- Dark pane in the chest of an indoor guide robot. It hides the circuit board of a body-heat sensor from visitors.
- Datum: the centre of the opening in the front shell, on the flat rim behind it. The rim leans back 12 degrees from upright.
- Opening: 27 mm high, 42 wide at the foot and 47 at the top, corners R6 below and R1.5 above. The rim is 2.5 mm wide all round, and the pane is fixed to it from inside.
- Sensor lens: 9.6 mm across, its axis level and through the datum, its tip 1 mm ahead of the rim's plane. It must see out freely at long infrared wavelengths.
- The lens is fixed to the frame; the shell may sit 1 mm higher or lower.
- 8 mm is free behind the rim.
- No load but a finger, 5 N. 1,000 a year.

The pane has to look closed and yet let body heat through, and acrylic blocks those wavelengths. So the lens gets a hole, and the rest is black.

It is laser-cut from 2 mm black acrylic sheet. The part is flat, so it needs no mould.

The outline follows the opening, 2.5 mm larger all round: 32 mm high, 47 wide below and 52 above. That covers the whole rim as a bonding face.

The hole is 14 mm. Because the pane leans, a level lens sees only 14 × cos 12° − 2 × sin 12° = 13.3 mm of its height. That leaves (13.3 − 9.6) / 2 = 1.8 mm above and below, against the 1 mm by which the shell may stray. The hole's centre lies 0.2 mm above the datum, where the lens's axis crosses the middle of the pane's thickness.

CAD program (CadQuery, mm):

```python
"""Sensor window. y points up along the pane, z out toward the visitor. z = 0 is its back; its front lies on the rim, with the datum at (0, 0, 2)."""

import math
import cadquery as cq

THIN_WALL = 2.5
WINDOW_LEAN = 12
WINDOW_TOP, WINDOW_FOOT, WINDOW_H, PANE_T = 47, 42, 27, 2
PIR_HOLE = 14


def slope(angle):
    return math.tan(math.radians(angle))


def both_sides(corners):
    """A whole outline from the corners of its right half."""
    return list(corners) + [(-u, v) for u, v in corners[::-1]]


def window(by, thickness):
    corners = both_sides([(WINDOW_FOOT / 2 + by, -WINDOW_H / 2 - by), (WINDOW_TOP / 2 + by, WINDOW_H / 2 + by)])
    return (
        cq.Workplane("XY")
        .polyline(corners)
        .close()
        .extrude(thickness)
        .edges("|Z and <Y")
        .fillet(6 + by)
        .edges("|Z and >Y")
        .fillet(1.5 + by)
    )


pane = (
    window(THIN_WALL, PANE_T)
    .faces(">Z")
    .workplane(origin=(0, 0, 0))
    .center(0, PANE_T / 2 * slope(WINDOW_LEAN))
    .hole(PIR_HOLE)
)

result = pane
```
